A truck's electronics hang on a 25 mm steel wall, and need a common carrier that also cools them. It meets four M8 threads in the wall, 702 mm apart across and 342 mm in height, in a free field of 745 × 405 mm. It carries (width × height, mm) a pump inverter 165 × 180, traction inverter 140 × 180, steering drive 100 × 150, converter 90 × 170, fan 120 × 120, fuse block 80 × 150, contactor 76 × 120, precharge unit 40 × 110, computer 170 × 130, safety controller 90 × 172, network switch 50 × 134 and inertial unit 44 × 70, about 11 kg in all, with M5 × 12 screws through 5 mm flanges, plus a 140 × 100 circuit board on M3 standoffs. The inverters lose about 300 W during a 24 s lift. Build rate: 200 a year.

Heat comes in short bursts, so the plate mainly has to soak it up and spread it. An 8 mm sheet of 5052 aluminium, 730 × 370 mm, weighs about 5.8 kg. One lift brings 300 W × 24 s = 7.2 kJ, which warms the whole plate by only 1.4 K. Spreading that far takes minutes, though, and when the lift ends most of the heat is still near the inverters. If all of it stayed in the 0.64 kg of plate behind the pump inverter, that patch would warm by 13 K, still a mild rise. The fan then blows along its face. Steel would spread the heat far less well. The metal stays bare, because paint would insulate the inverters' backs.

The thickness also suits the screws: M5 × 12 through a 5 mm flange leaves 7 mm of thread in 8 mm of plate, and nothing touches the wall.

All 34 unit holes and four board holes are tapped in the plate, and only the four 9 mm corner holes go to the wall. So the panel is wired and tested on the bench and comes out in one piece. The units stand in two rows, with the hot inverters, the converter and the fan together in the lower one. The outline and holes are laser-cut, then drilled and tapped, with 8 mm corner radii.

The model, in CadQuery:

```python
"""Control plate. The inverters' heat sink.

Drawn lying flat: x and y here are the truck's y and z, measured from its middle and from the floor.
The units stand on the face at z = 0, and the face at z = 8 lies on the wall.
"""

import cadquery as cq

PLATE, PLATE_T = (-235, 815, 495, 1185), 8
PLATE_BOLTS = [(y, z) for y in (PLATE[0] + 14, PLATE[2] - 14) for z in (PLATE[1] + 14, PLATE[3] - 14)]
CONTROLS = {  # y, z, width, height, depth, power studs, sockets
    "pump inverter": (-105, 915, 165, 180, 95, 5, 5), "traction inverter": (60, 915, 140, 180, 75, 5, 5), "steering drive": (195, 905, 100, 150, 55, 2, 7),
    "converter": (305, 910, 90, 170, 45, 2, 8), "fan": (420, 915, 120, 120, 38, 0, 0), "fuse": (-193, 1085, 80, 150, 60, 4, 3), "contactor": (-112, 1090, 76, 120, 60, 2, 1),
    "computer": (20, 1100, 170, 130, 60, 0, 8), "safety controller": (155, 1094, 90, 172, 90, 0, 22), "network switch": (395, 1100, 50, 134, 70, 0, 8), "inertial unit": (455, 1080, 44, 70, 25, 0, 1),
    "precharge unit": (-212, 935, 40, 110, 50, 0, 3)}
BOARD_AT = (280, 1100)
BOARD_SCREWS = (130, 90)
CLEAR = {3: 3.4, 4: 4.5, 5: 5.5, 6: 6.6, 8: 9, 10: 11, 12: 13.5, 16: 17.5}  # ISO 273 medium
BOTH = (-1, 1)


def grid(pitch, centre=(0, 0)):
    return [(centre[0] + i * pitch[0] / 2, centre[1] + k * pitch[1] / 2) for i in BOTH for k in BOTH]


def control_holes(name):
    y, z, width, height = CONTROLS[name][:4]
    if width > 95:
        return grid((width - 15, height - 15), (y, z))
    return [(y, z + s * (height - 15) / 2) for s in BOTH]


def control_screws():
    return [point for name in CONTROLS for point in control_holes(name)]


plate = (
    cq.Workplane("XY")
    .moveTo((PLATE[0] + PLATE[2]) / 2, (PLATE[1] + PLATE[3]) / 2)
    .rect(PLATE[2] - PLATE[0], PLATE[3] - PLATE[1])
    .extrude(PLATE_T)
    .edges("|Z")
    .fillet(8)
    .faces(">Z")
    .workplane(origin=(0, 0, 0))
    .pushPoints(PLATE_BOLTS)
    .hole(CLEAR[8])
    .pushPoints(control_screws())
    .hole(5)
    .pushPoints(grid(BOARD_SCREWS, BOARD_AT))
    .hole(3)
)

result = plate
```
